Worm wheel for a robot's elbow drive. It must carry its shaft round in normal use, and slip on it when someone forces the joint.
- Worm: single start, right-hand, module 0.5, 20° pressure angle, pitch radius 2.75, lead angle 5.2°, 7.75 mm from the wheel's axis.
- On the shaft sits a steel cone, 4.4 mm across at its large end, with a half angle of 12.2°. Its tapered part is 2.7 mm long.
- A spring presses the wheel onto the cone with 57 N, through a washer of 5 mm outside and 2.2 bore at the small end.
- It should slip at about 67 N mm. Lithium grease, friction 0.12.
- One a year.

Taking 2.75 from the 7.75 mm centres leaves a pitch radius of 5, so 20 teeth. They are hobbed at the worm's lead angle of 5.2°, with only 0.03 mm of backlash.

The wheel has no key. Its bore is a taper that fits the cone, from 4.4 down to 3.1 mm over the 3 mm width. That is 0.3 longer than the cone's taper, so the washer always bears on the wheel and not on the cone, also after some wear.

The spring's 57 N becomes 57/sin 12.2° = 270 N on about 33 mm² of cone, or 8 MPa that never lets up. Plastic would creep under that; brass doesn't, and it runs well on greased steel. At slip a tooth carries 67/5 = 13 N, some 28 MPa. At the large end 2.2 mm of metal remains between taper and tooth root.

CAD program (CadQuery, mm):

```python
"""Elbow wheel."""

from math import acos, atan, cos, degrees, pi, radians, sin, tan
import cadquery as cq

M = 0.5
PRESSURE = 20
FACE = 3
WORM_R = 2.75
WORM_BACKLASH = 0.03
ELBOW_WHEEL = 20
CONE_D = (4.4, 3.1)


def lathe(outline):
    """An outline of (radius, z) revolved about z."""
    return cq.Workplane("XZ").polyline(outline).close().revolve(360, (0, 0, 0), (0, 1, 0))


def polar(r, angle):
    return r * cos(angle), r * sin(angle)


def involute(angle):
    return tan(angle) - angle


def half_tooth(teeth, r, m=M, backlash=0.0):
    """Half the angle of a tooth at radius r."""
    base = m * teeth / 2 * cos(radians(PRESSURE))
    return (pi / 2 - backlash / m) / teeth + involute(radians(PRESSURE)) - involute(acos(min(1, base / r)))


def spur_outline(plane, teeth, m=M, backlash=0.06, above=1.0, below=1.25):
    """Involute teeth, above and below the pitch circle by so many modules."""
    r = m * teeth / 2
    tip, root = r + above * m, r - below * m
    start = max(r * cos(radians(PRESSURE)), root)
    middle = 0.6 * start + 0.4 * tip

    def at(k, radius, side):
        return polar(radius, 2 * pi * k / teeth + side * half_tooth(teeth, radius, m, backlash))

    outline = plane.moveTo(*at(0, root, -1))
    for k in range(teeth):
        if k > 0:
            outline = outline.lineTo(*at(k, root, -1))
        if start > root:
            outline = outline.lineTo(*at(k, start, -1))
        outline = (
            outline.threePointArc(at(k, middle, -1), at(k, tip, -1))
            .lineTo(*at(k, tip, 1))
            .threePointArc(at(k, middle, 1), at(k, start, 1))
        )
        if start > root:
            outline = outline.lineTo(*at(k, root, 1))
    return outline.close()


def lead_angle(m, worm_r):
    return atan(m / (2 * worm_r))


def cone_seat():
    return lathe([(0, FACE / 2), (CONE_D[0] / 2, FACE / 2), (CONE_D[1] / 2, -FACE / 2), (0, -FACE / 2)])


teeth = ELBOW_WHEEL
twist = degrees(FACE * tan(lead_angle(M, WORM_R)) / (M * teeth / 2))

bottom = cq.Workplane("XY", origin=(0, 0, -FACE / 2)).transformed(rotate=(0, 0, -twist / 2))
wheel = spur_outline(bottom, teeth, backlash=WORM_BACKLASH).twistExtrude(FACE, twist)

result = wheel.cut(cone_seat())
```
